The middle shelf of a 0.7 kg desktop robot carries its drive, battery and electronics. In mm from the round base's centre, front at −y, M2.5 pillars meet it at (±67.6, 7.1), (0, −47), (±20, 8), (±37, −52.5), (0, −28), and two circuit cards, 3 above it, at (21.5/−36.5, 15.5/64.5), (39, 17), (56, 38), (35.5, 67); 2.2 mm screws take the motor blocks at (±19.5/±27.5, −44.5), battery cradle (±28.5, 22/56) and caster posts (±52, 56.5/65.5), and M2 the camera (±5, −53). Speaker baffles hang against its front edge at y −56, wheels 40 across turn outside x ±48 at y −26.5, the shell's inside is 73.4 in radius, squared behind to (±63.9, 75.4), leads pass at (0, −40.5), (46, 22.5) and (26.5, 70), a memory card leaves rearward at x −26, and 100 are needed a year.

The part is flat with many holes, so I rout it from 2 mm polycarbonate sheet. Inside corners are R1 or more, to suit a 2 mm cutter.

The wheels set the outline. In front the plate is 90 mm wide, which leaves 3 mm to each wheel. From y 2 rearward it widens to the 72 mm radius, so that it reaches the outer pillars, and a squared tail 120 mm wide reaches over the caster posts to y 71.

The cradle and caster-post screws lie under the circuit cards. Those eight holes are countersunk for 4 mm heads, so nothing stands up into the 3 mm gap. The countersink is 0.8 mm deep and leaves 1.2 mm of sheet.

Four large openings let air past the cards and the wheel motors. Smaller ones pass the leads, and a notch in the rear edge gives fingers room at the memory card.

The part in build123d (millimetres):

```python
"""Chassis plate."""

import math
from build123d import *

SHELL_R = 75
PLATE, PLATE_R = 2, 72
NOSE_W, NOSE_Y, WING_Y, CHASSIS_TAIL_W, CHASSIS_TAIL_Y = 90, -56, 2, 120, 71
CLEAR_M2 = 2.2
CLEAR_M25 = 2.7
CLEAR_22 = 2.4
POST_R, POST_ANGLES = 68, (6, 174, 58, 122, 270)  # standoffs under the deck
POSTS = [(POST_R * math.cos(math.radians(a)), POST_R * math.sin(math.radians(a))) for a in POST_ANGLES]
COLUMNS = [*POSTS[:2], (0, -47)]  # standoffs from floor to servo plate
CHASSIS_WAYS = [(0, -40.5, 27, 6), (46, 22.5, 7, 21), (26.5, 70, 4.5, 11)]  # cable ways in the chassis: x, y, width, length
MEMORY_X, MEMORY_NOTCH = -26, (14, 10)  # the computer's memory card draws out to the rear, over a notch in the chassis
CHASSIS_VENTS = [(-4, 40, 40, 36), (-45, 38, 18, 28), (22, -15, 30, 28), (-22, -15, 30, 28)]  # under the computer and over the wheel servos
ROUTER_R, FLUSH_HEAD = 1, 4  # the plates' inside corners; countersunk heads under the boards
WHEEL_X = 52
BLOCK_X = 23.5
BLOCK_Y = -42.5
BLOCK_SCREWS = [(dx, -2) for dx in (-4, 4)]
CASTER_Y = 61
CASTER_POST_PITCH = 9
MAST_Y = 8
FOOT_EARS = [(20, 0), (-20, 0), (0, -20)]
PROPS = [(x, MAST_Y) for x, _ in FOOT_EARS[:2]]  # standoffs under the mast foot
STAYS = [(37, -52.5), (-37, -52.5), (0, -28)]  # standoffs that tie the servo plate's front half to the chassis against the tendons' pull
CRADLE_SCREWS = [(s * 28.5, y) for s in (1, -1) for y in (22, 56)]
MOUNT_SCREWS = [(5, -53), (-5, -53)]
COMPUTER_AT = (-17.5, 40)
COMPUTER_HOLES = [(x, y) for x in (39, -19) for y in (24.5, -24.5)]  # M2.5 on 58 x 49
POWER_AT = (27.5, 13)  # the power board's corner
POWER_HOLES = [(11.5, 4), (28.5, 25), (8, 54)]
CUT, KEEP = Mode.SUBTRACT, Mode.INTERSECT


def both_sides(places):
    return [(s * x, y) for x, y in places for s in (1, -1)]


def block_screws():
    return both_sides([(BLOCK_X + x, BLOCK_Y + y) for x, y in BLOCK_SCREWS])


def caster_post_screws():
    return both_sides([(WHEEL_X, CASTER_Y + s * CASTER_POST_PITCH / 2) for s in (1, -1)])


def flush_screws():
    return caster_post_screws() + CRADLE_SCREWS


def moved(places, by):
    return [(x + by[0], y + by[1]) for x, y in places]


with BuildPart() as plate:
    with BuildSketch() as outline:
        Circle(PLATE_R)
        with Locations((0, WING_Y)):
            Rectangle(2 * SHELL_R, CHASSIS_TAIL_Y - WING_Y, align=(Align.CENTER, Align.MIN), mode=KEEP)
            Rectangle(CHASSIS_TAIL_W, CHASSIS_TAIL_Y - WING_Y, align=(Align.CENTER, Align.MIN))
            Rectangle(NOSE_W, WING_Y - NOSE_Y, align=(Align.CENTER, Align.MAX))
        fillet(outline.vertices(), ROUTER_R)
        for x, y, w, length in [*CHASSIS_WAYS, *CHASSIS_VENTS, (MEMORY_X, CHASSIS_TAIL_Y, *MEMORY_NOTCH)]:
            with Locations((x, y)):
                RectangleRounded(w, length, 2, mode=CUT)
        with Locations(*COLUMNS, *PROPS, *STAYS, *moved(COMPUTER_HOLES, COMPUTER_AT), *moved(POWER_HOLES, POWER_AT)):
            Circle(CLEAR_M25 / 2, mode=CUT)
        with Locations(*block_screws()):
            Circle(CLEAR_22 / 2, mode=CUT)
        with Locations(*MOUNT_SCREWS):
            Circle(CLEAR_M2 / 2, mode=CUT)
    extrude(amount=PLATE)
    with Locations(Pos(0, 0, PLATE)), Locations(*flush_screws()):
        CounterSinkHole(CLEAR_22 / 2, FLUSH_HEAD / 2, counter_sink_angle=90)

result = plate.part
```
